- Closes one end of a rectangular underwater frame, between its two long top chords.
- Datum: the frame's middle plane. The chords' centre lines lie at ±1,520 mm, at the same height as this part.
- The chords are 180 mm square tube with 12.5 mm walls, cut at 45° at this end.
- Two lengthwise tubes, also 180 mm square, butt against its inner side at ±780 mm. Each may bring up to 20 kN, the whole push of one thruster.
- A post, 160 mm square, stands across the joint with the chord at each corner, and upright plates are welded along this part's top beside the posts, so the top must be flush with the chords. Under one of the two parts a light instrument post, 120 mm square, is welded on at 1,080 mm.
- Depth 1,000 m, 100 bar; it must drain when lifted on deck.
- Two a year.

Flush tops and square corners call for the chords' own section, so this is 180 × 180 × 12.5 mm S355 tube. Two loads of 20 kN, each 740 mm from a corner, bend it with 14.8 kNm. With its rounded corners the section modulus is about 400 cm³, so it sees 37 MPa.

Both ends are sawn at 45° to meet the chords in a mitre. That joins all four walls round the corner and leaves no open tube end to cap. The length is 3,040 mm between the centre lines.

Sealed, the flat walls would have to carry 100 bar, and 155 mm between the sides gives about 770 MPa. So the tube floods. Two 20 mm holes, at a third and two thirds of its length, go through top and bottom walls. Air leaves above as water enters below, and on deck it drains.

CAD program (build123d, mm):

```python
"""End tie. x runs along it from one chord's centre line, so the frame's middle plane is at x = 1520; y is up, and z points out of the frame."""

import math
from collections import namedtuple
from build123d import *

FLOOD_D, FLOOD_END = 20, 50  # closed tubes flood, so that 100 bar can't crush them, and drain on deck
TRUSS_Y = 1520
CHORD = 180
TOP_WALL = 12.5


def tan(angle):
    return math.tan(math.radians(angle))


Tube = namedtuple("Tube", "w h wall length start end rising", defaults=((0, 0), (0, 0), False))
MITRED = ((0, -45), (0, 45))
END_TIE_TUBE = Tube(CHORD, CHORD, TOP_WALL, 2 * TRUSS_Y, *MITRED)
HANGING = (Align.CENTER, Align.CENTER, Align.MAX)


def drill(d, depth, *places):
    """Blind holes down the z of each place, which end in the drill's point."""
    with Locations(*places):
        Cylinder(d / 2, depth, align=HANGING, mode=Mode.SUBTRACT)
        with Locations((0, 0, -depth)):
            Cone(0, d / 2, d / 2 / tan(59), align=HANGING, mode=Mode.SUBTRACT)


def facing(point, way, x_way=None):
    return Plane(origin=point, x_dir=x_way, z_dir=way).location


def flood_holes(length):
    return (length / 3, length * 2 / 3) if length > 1500 else (length / 2,)


tube = END_TIE_TUBE

with BuildPart() as piece:
    with BuildSketch(Plane.YZ.offset(-tube.w)):
        RectangleRounded(tube.w, tube.h, 2 * tube.wall)
        RectangleRounded(tube.w - 2 * tube.wall, tube.h - 2 * tube.wall, tube.wall, mode=Mode.SUBTRACT)
    extrude(amount=tube.length + 2 * tube.w)
    for x, (mitre, bevel), keep in ((0, tube.start, Keep.TOP), (tube.length, tube.end, Keep.BOTTOM)):
        split(bisect_by=Plane(origin=(x, 0, 0), z_dir=(1, -tan(mitre), -tan(bevel))), keep=keep)
    if tube.rising:
        for x, (mitre, _), side in ((FLOOD_END, tube.start, -1), (tube.length - FLOOD_END, tube.end, 1)):
            y = side * tube.w / 2
            drill(FLOOD_D, tube.wall + 1, facing((x + y * tan(mitre), y, 0), (0, side, 0)))
    else:
        with Locations(*(facing((x, 0, 0), (0, 1, 0)) for x in flood_holes(tube.length))):
            Hole(FLOOD_D / 2)

result = piece.part
```
